- Job: stiffen the foot of a girder's web against sideways bending, next to a wheel of a 20 t rail cart.
- Datum: the wheel's axle. The back of an upright bearing seat plate stands 115 mm away along the track; the girder's bottom flange ends at 240 mm.
- The seat plate stands 34 mm proud of the web, which is 12 mm thick.
- Ribs lie level at two heights, with undersides 58 mm below and 13 mm above the axle. The lower ones must not hang below the bottom flange, whose underside is at 60 mm.
- Load: the wheel's flange pushes sideways with up to 9 kN at the rail, 175 mm below the axle, shared by two webs.
- Everything here is welded and painted; workshop dust.
- 1,600 a year.

The web is stiff in its own plane but weak sideways. A level strip standing out from it turns its foot into a flanged section. Taken by itself, a 10 mm thick strip 34 mm deep has a section modulus of 10 × 34² / 6 = 1,930 mm³; a 10 mm band of the 12 mm web has 240 mm³.

The rib fills the space exactly: 125 mm from the bottom flange's end to the seat plate, and 34 mm out from the web, flush with the seat plate's edge. So it can be welded to the web and to the seat plate, and carries force past the gap where the bottom flange stops.

It is S235 plate, laser cut as a plain rectangle without holes or bevels, so one piece serves all sixteen places. At this size and number, tumbling breaks the edges for paint more cheaply than a hand grinder.

The part in CadQuery (millimetres):

```python
"""Heel rib, drawn about its own middle and not from the axle: x runs along the track, y out from the web, and the underside lies on z = 0."""

import cadquery as cq

GAUGE, FLANGE_PLAY = 1435, 7.5  # between the heads of 24 kg/m rails
TREAD_W = 90
FLANGE_T = 22
WHEEL_W = TREAD_W + FLANGE_T
WHEEL_X = 670
WHEEL_Y = GAUGE / 2 - FLANGE_PLAY - FLANGE_T + WHEEL_W / 2
PLATE, WEB_T = 10, 12  # the frame's two plate thicknesses
BOX_OFFSET = 103  # from a wheel's middle to its bearing boxes and webs
WEB_YS = (WHEEL_Y - BOX_OFFSET, WHEEL_Y + BOX_OFFSET)
WEB_OUTSIDE = WEB_YS[1] + WEB_T / 2
BELLY_X = 430  # half the bottom flange's length
SEAT = 100  # from the axle to both seats of a bearing box
SHIM_LEAVES = (2.5, 0.5, 1.8, 1.2)
SHIM_T = sum(SHIM_LEAVES[:2])
CORNER_IN = SEAT + SHIM_T
CORNER_W = 80
CORNER_OUT = CORNER_IN + WEB_T
CORNER_BACK = WHEEL_X - CORNER_OUT
GIRDER_OUT = WEB_YS[1] + CORNER_W / 2

rib = cq.Workplane("XY").box(
    CORNER_BACK - BELLY_X, GIRDER_OUT - WEB_OUTSIDE, PLATE, centered=(True, True, False)
)

result = rib
```
